In a robot's upper arm, a tube with a 107 mm bore, four loose lines run lengthwise and must not swing about or hang their weight on their plugs. A 6 mm air tube lies on the axis; beside it, in one row at 10, 16 and 22 mm from the axis, lie a 3.9 mm core, a 3 mm cable and another 3.9 mm core. Something has to hold them near each end of the tube, so 400 a year. The plugs, up to 26 mm wide, are already on the lines when it goes in, and it must come out again for repairs.

The load is only the weight of the lines, so a soft disc that grips by its own squeeze is enough, without screws or glue. Closed-cell foam, 5 mm thick, is cut on a steel-rule die. One stroke makes outline, holes and slit together.

The disc is 109 mm across, 2 mm more than the bore, and stays put by friction. Its holes have the lines' own diameters, 6, 3.9, 3 and 3.9 mm, at the places where the lines run.

The plugs can't pass such holes. But all four lie on one radius, so a slit 1.5 mm wide runs along it from the air tube's hole to the rim. The lines are laid in from the side, and the slit closes as the disc is pushed into the tube. It pulls out the same way.

The model, in FreeCAD:

```python
"""Upper arm bung."""

import FreeCAD as App
import Part
from FreeCAD import Vector

ARM_CORE = 3.9
SIGNAL_CABLE = 3
AIR_TUBE = 6
UPPER_TUBE = (115, 4)
BUNG = dict(thick=5, inset=10, grip=2, line=16, pitch=6, slit=1.5)  # holds the lines in each end of a link


def bus_lines(core):
    """The bus as three loose lines side by side: (number, diameter)."""
    return (-1, core), (0, SIGNAL_CABLE), (1, core)


bore = UPPER_TUBE[0] - 2 * UPPER_TUBE[1]
middle = AIR_TUBE
core = ARM_CORE

bung = Part.makeCylinder((bore + BUNG["grip"]) / 2, BUNG["thick"])
bung = bung.cut(Part.makeCylinder(middle / 2, BUNG["thick"]))
for k, d in bus_lines(core):
    position = Vector(BUNG["line"] + k * BUNG["pitch"], 0, 0)
    bung = bung.cut(Part.makeCylinder(d / 2, BUNG["thick"], position))
slit = Part.makeBox(bore, BUNG["slit"], BUNG["thick"], Vector(0, -BUNG["slit"] / 2, 0))
bung = bung.cut(slit).removeSplitter()

result = bung
Part.show(result)
```
